In a small laboratory centrifuge, a cooled pit at about 0 °C stands on a floor plate that its bearings warm to 50 °C, and this part joins the two while letting little heat across. Measured from the spindle axis, the plate below is a disc 99.9 mm across and 8 mm thick, the pit above is a tube 99.9 mm outside and 72 mm in the bore, with a flat down one side 45 mm from the axis, and four stainless M4 screws that clamp them together pass at 43 mm radius, at 45 degrees to the axes; the gap between plate and pit may be up to 12 mm, and a foam jacket begins 4 mm above the pit's foot. It carries about 3 kg, must keep the pit concentric, must let none of a 220 mL leak out at either joint, and is needed 150 times a year.

The ring must insulate, centre and seal. Phenolic laminate conducts about 0.3 W/mK and doesn't creep under screws as softer plastics do. Over 10 mm, the contact face from 77.2 to 100 mm diameter passes 0.3 x 0.00317 / 0.010 = 0.1 W/K, or 5 W at 50 K. Aluminium would pass some 50 W/K. The four stainless screws cross the same 10 mm with 8.8 mm² each and add up to 16 x 0.000035 / 0.010 = 0.06 W/K, or 3 W, so up to 8 W reaches the pit in all.

A lip 3 mm high on each side, bored to 100 mm, centres plate and pit with 0.1 mm of play. The upper lip ends 1 mm below the jacket.

Each face has a rebate 1.5 mm deep and 77.2 mm across for an O-ring 73 x 2, squeezed by 25 %. The rebates lie inside the screw circle, so a leak never reaches the four 4.5 mm holes.

It is round apart from those holes, so it is turned from tube and drilled in a jig.

The model, in build123d:

```python
"""Thermal break. Keeps the heat of motor, bearings and seals out of the cooled pit; an O-ring in each face keeps a leak in."""

from functools import cache
from math import cos, radians, sin
from typing import NamedTuple
from build123d import *

BREAK_T = 10
BREAK_LIP = 3
REBATE_R = 38.6
REBATE_H = 1.5
PIT_D = 100
PIT_BORE = 72
PIT_HOLES_R = 43
CUT = Mode.SUBTRACT


def outline(points, inset=0):
    """A closed outline through (u, v) or (u, v, corner radius), moved inward by inset."""
    with BuildSketch() as face:
        with BuildLine():
            Polyline([p[:2] for p in points], close=True)
        make_face()
        for p in points:
            if len(p) > 2 and p[2]:
                fillet(face.vertices().sort_by_distance((p[0], p[1], 0))[0], p[2])
        if inset:
            offset(amount=-inset, kind=Kind.INTERSECTION)
    sketch = face.sketch
    return sketch if sketch.faces()[0].normal_at().Z > 0 else Sketch([-sketch.faces()[0]])


def polar(radius, angle, x=0, y=0):
    return (x + radius * cos(radians(angle)), y + radius * sin(radians(angle)))


def ring(radius, count, first=0):
    return [polar(radius, first + 360 * k / count) for k in range(count)]


def turned(outside, inside=()):
    """Revolves about z. Both lists are (radius, z) from the bottom up; a piece without a bore starts and ends on the axis."""
    with BuildPart() as part:
        with BuildSketch(Plane.XZ):
            add(outline([*outside, *reversed(inside)]))
        revolve(axis=Axis.Z)
    return part.part


CLEARANCE = {2: 2.4, 3: 3.4, 4: 4.5, 5: 5.5, 6: 6.6, 8: 9}
SINK = {3: 6.8, 4: 9, 5: 11.2}  # ISO 10642
DOWN = (0, 0, -1)


class Drilled(NamedTuple):
    at: tuple
    along: tuple
    d: float
    depth: float
    tap: int = 0
    tap_depth: float = 0
    sink: float = 0
    ream: bool = False
    pitch: float = 0


def spots(points, z):
    return [(x, y, z) for x, y in points]


def clear(points, size, thick, along=DOWN, sunk=False):
    return [Drilled(p, along, CLEARANCE[size], thick + 1, sink=SINK[size] * sunk if sunk else 0) for p in points]


def drills(holes):
    """The room that drill, tap and countersink take."""
    tools = []
    for h in holes:
        mouth = [(h.sink / 2, 0), (h.d / 2, (h.sink - h.d) / 2)] if h.sink else [(h.tap / 2, 0), (h.tap / 2, h.tap_depth), (h.d / 2, h.tap_depth)] if h.tap else [(h.d / 2, 0)]
        tools.append(Plane(h.at, z_dir=h.along) * drill_room((*mouth, (h.d / 2, h.depth), (0, h.depth + 0.3 * h.d))))
    return tools


@cache
def drill_room(points):
    return turned([(0, 0), *points])


BREAK_TOP = BREAK_T + BREAK_LIP
BREAK_OUTSIDE = [(PIT_D / 2 + BREAK_LIP - 0.5, -BREAK_LIP), (PIT_D / 2 + BREAK_LIP, 0.5 - BREAK_LIP), (PIT_D / 2 + BREAK_LIP, BREAK_TOP - 0.5), (PIT_D / 2 + BREAK_LIP - 0.5, BREAK_TOP)]
BREAK_SEAT = [(PIT_D / 2 + 0.5, -BREAK_LIP), (PIT_D / 2, 0.5 - BREAK_LIP), (PIT_D / 2, 0), (REBATE_R, 0), (REBATE_R, REBATE_H), (PIT_BORE / 2, REBATE_H)]
BREAK_INSIDE = [*BREAK_SEAT, *[(r, BREAK_T - z) for r, z in reversed(BREAK_SEAT)]]
BREAK_HOLES = clear(spots(ring(PIT_HOLES_R, 4, 45), BREAK_T), 4, BREAK_T)

with BuildPart() as part:
    add(turned(BREAK_OUTSIDE, BREAK_INSIDE))
    add(drills(BREAK_HOLES), mode=CUT)

result = part.part
```
